Behind the front of a hopper two toothed rollers break up sand. A removable cover must close that front, keep hands out and carry a plate that guides thrown sand down behind a hood.

Datum: mid-plane, the cheeks' upright front edge (y = 0, rearward positive), the hopper's underside (z = 0).
- Cheeks: outer faces x = ±225; front edges upright from z = 107 to 500, then leaning back 17° down to z = 54.
- M6 threads in each cheek at y = 18, z = 150 and 460, reached from the side.
- A guide plate inside hangs on three M6 bolts at x = 0 and ±178, z = 250.
- Two spacer tongues sit behind the lower edge, on M6 bolts at x = ±92, z = 72.
- The hood's top edge is at z = 46, its front face at y = 26; the cover must overlap it from in front.
- In the middle, over a width of 60 mm, the hood is notched down to z = 26. An obstacle sensor looks ahead through the notch; its face reaches up to z = 39, and the cover must not hang in front of it.
- A person may push with 200 N.
- Wet sand, ammonia. 60 a year.

It comes off for service, so it is a single folded sheet that slips over the cheeks and is bolted from the sides. I use 2 mm 304, laser-cut, because wet sand hits the inside and would strip a coating.

Between its side flanges it measures 450.6 mm, which leaves 0.3 mm at each cheek. The flanges are 36 mm deep, enough to reach the threads 18 mm behind the cheeks' edge. They stop at z = 119, above the crease, so that the side folds and the cross fold never meet.

Below the crease at z = 107 the sheet leans back 17° with the cheeks and ends at z = 39. That overlaps the hood by 7 mm, from in front as asked, and stops level with the top of the sensor's face, so it must not be made longer.

A push of 200 N across the 450 mm span gives 22.5 N m. Spread over some 450 mm of height, 2 mm sheet sees 75 MPa.

CAD program (CadQuery, mm):

```python
"""Front guard. Here the cheeks' upright front edge, the brief's y = 0, lies at y = 50; x and z are the brief's."""

import math
import cadquery as cq

SIDES = (-1, 1)
WALL_T = 2
RELIEF = 5
BLUNT_R, SLIP_ON = 3, 0.3  # radius of a sheet's free corners; play on each side of a cover
CLEAR = {2.5: 3, 3: 3.4, 4: 4.5, 5: 5.5, 6: 6.6, 8: 9, 10: 11, 16: 17}
HEIGHT = 500
HEAD_HALF = 225  # the cheeks' outer faces, from the mid-plane
FACE_Y = 45
CREASE_Z, BAND_Z, BAND_ANGLE = 107, 39, 17
GUARD_HALF, GUARD_FLANGE = HEAD_HALF + SLIP_ON + WALL_T, 36
GUARD_BOLTS = [(68, z) for z in (150, 460)]
FACE_BOLTS = [(x, 250) for x in (-178, 0, 178)]
LEAN = math.radians(BAND_ANGLE)
BAND = cq.Plane(origin=(0, FACE_Y, CREASE_Z), xDir=(1, 0, 0), normal=(0, -math.cos(LEAN), -math.sin(LEAN)))  # outer face of the leaning band
BAND_L = (CREASE_Z - BAND_Z) / math.cos(LEAN)
BAND_BOLTS = [(side * 92, -37) for side in SIDES]
BEND_R = WALL_T  # inside radius of the bends
REACH = 9

hem = BAND.toWorldCoords((0, -BAND_L, 0))
hem_back = BAND.toWorldCoords((0, -BAND_L, -WALL_T))
crease_back = (FACE_Y + WALL_T, CREASE_Z + WALL_T * math.tan(LEAN / 2))
notch = CREASE_Z + 2 * RELIEF
upright = HEIGHT - notch - WALL_T

# Face with its two side flanges
inside = (
    cq.Workplane("XY", origin=(0, FACE_Y + WALL_T, notch + WALL_T))
    .box(2 * (GUARD_HALF - WALL_T), GUARD_FLANGE, upright, centered=(True, False, False))
    .edges("|Z and <Y")
    .fillet(BEND_R)
)
guard = (
    cq.Workplane("XY", origin=(0, FACE_Y, notch + WALL_T))
    .box(2 * GUARD_HALF, GUARD_FLANGE, upright, centered=(True, False, False))
    .edges("|Z and <Y")
    .fillet(BEND_R + WALL_T)
    .cut(inside)
    .faces(">Y")
    .edges("|X")
    .fillet(BLUNT_R)
)

# Strip between the relief notches
strip = cq.Workplane("XY", origin=(0, FACE_Y, notch)).box(
    2 * (GUARD_HALF - RELIEF), WALL_T, WALL_T, centered=(True, False, False)
)

# Leaning band
band = (
    cq.Workplane("YZ")
    .polyline([
        (FACE_Y, notch),
        (FACE_Y, CREASE_Z),
        (hem.y, hem.z),
        (hem_back.y, hem_back.z),
        crease_back,
        (FACE_Y + WALL_T, notch),
    ])
    .close()
    .extrude(GUARD_HALF, both=True)
    .edges(cq.selectors.NearestToPointSelector((0, FACE_Y, CREASE_Z)))
    .fillet(BEND_R + WALL_T)
    .edges(cq.selectors.NearestToPointSelector((0, *crease_back)))
    .fillet(BEND_R)
    .faces("<Z")
    .edges("not |X")
    .fillet(BLUNT_R)
)
guard = guard.union(strip).union(band)

# Bolt holes
face_holes = (
    cq.Workplane("XZ", origin=(0, FACE_Y, 0))
    .pushPoints(FACE_BOLTS)
    .circle(CLEAR[6] / 2)
    .extrude(REACH, both=True)
)
band_holes = cq.Workplane(BAND).pushPoints(BAND_BOLTS).circle(CLEAR[6] / 2).extrude(REACH, both=True)
flange_holes = (
    cq.Workplane("YZ")
    .pushPoints(GUARD_BOLTS)
    .circle(CLEAR[6] / 2)
    .extrude(GUARD_HALF + REACH, both=True)
)

result = guard.cut(face_holes).cut(band_holes).cut(flange_holes)
```
